Behind a slot in the base cover of a mobile robot sits a laser scanner of 0.29 kg. It needs a carrier, which also hides the works behind it. Coordinates are from the robot's axis, front at -y, with z = 0 on top of the posts.

- Four posts with M4 threads: (±132, -180) and (±165, -150).
- The scanner stands from y = -194 to -138, 108 mm wide, with M4 threads in its underside at (±40, -165). Its 4 mm lead leaves downward at (0, -155).
- Two frame pillars of 20 mm stand at (±110, -120).
- The slot is open from z = 9 to 29. Hide what lies behind it to at least 45 degrees each side of the front.
- Stay within 236 mm of the axis at the floor. The cover leans inward above it: at z = 30 its inside is 220.4 mm from the axis, so stay within 216 mm there.
- Nothing shiny in the scanner's view. Jolts of 3 g.
- 300 a year.

Carrier and screen can be one sheet with one bend. I take 2 mm mild steel, laser cut, bent and powder coated black, so that it throws little light back at the scanner.

The floor follows the cover as an arc of 232 mm radius. It holds six 4.5 mm holes for posts and scanner, and one of 14 mm for the lead.

The screen has to pass between the scanner's back at -138 and the pillars' fronts at -130. It stands from -134 to -132, which leaves 4 mm in front and 2 behind. It rises to z = 30, 1 mm over the slot's top edge, and is 330 mm wide: atan(165 / 133) gives 51 degrees to each side.

The cover sets this width. The top corners of a 350 mm screen, at (±175, -134), would lie 220.4 mm from the axis, so they would touch the cover and miss the 216 mm limit by 4.4 mm. At 330 mm the corners lie at 212.6 mm, 7.8 mm clear of the cover.

The floor's wide part stops at -138, 2 mm before the bend begins, so the corners beside the screen need no relief cuts.

CAD program (CadQuery, mm):

```python
"""Lidar tray. The dark floor and back wall of the lidar's slot."""

import math
import cadquery as cq

STEEL_T = 2
TRAY_R = 232
TRAY_BACK = -132
TRAY_WALL = (330, 30)  # its top corners stay clear of the leaning cover


def pair(x, *rest):
    return [(x, *rest), (-x, *rest)]


TRAY_POSTS = [*pair(132, -180), *pair(165, -150)]
LIDAR_BOLTS = pair(40, -165)

wide, high = TRAY_WALL
floor_back = TRAY_BACK - 3 * STEEL_T
floor_x = math.sqrt(TRAY_R**2 - floor_back**2)
bend = 2 * STEEL_T  # outside radius

floor = (
    cq.Workplane("XY")
    .moveTo(-floor_x, floor_back)
    .threePointArc((0, -TRAY_R), (floor_x, floor_back))
    .close()
    .extrude(STEEL_T)
    .faces(">Z")
    .workplane(origin=(0, 0, 0))
    .pushPoints(TRAY_POSTS + LIDAR_BOLTS)
    .hole(4.5)
    .pushPoints([(0, -155)])
    .hole(14)
)

wall = (
    cq.Workplane("YZ")
    .moveTo(TRAY_BACK - 10, 0)
    .lineTo(TRAY_BACK - bend, 0)
    .tangentArcPoint((TRAY_BACK, bend), relative=False)
    .lineTo(TRAY_BACK, high)
    .lineTo(TRAY_BACK - STEEL_T, high)
    .lineTo(TRAY_BACK - STEEL_T, bend)
    .tangentArcPoint((TRAY_BACK - bend, STEEL_T), relative=False)
    .lineTo(TRAY_BACK - 10, STEEL_T)
    .close()
    .extrude(wide / 2, both=True)
)

result = floor.union(wall)
```
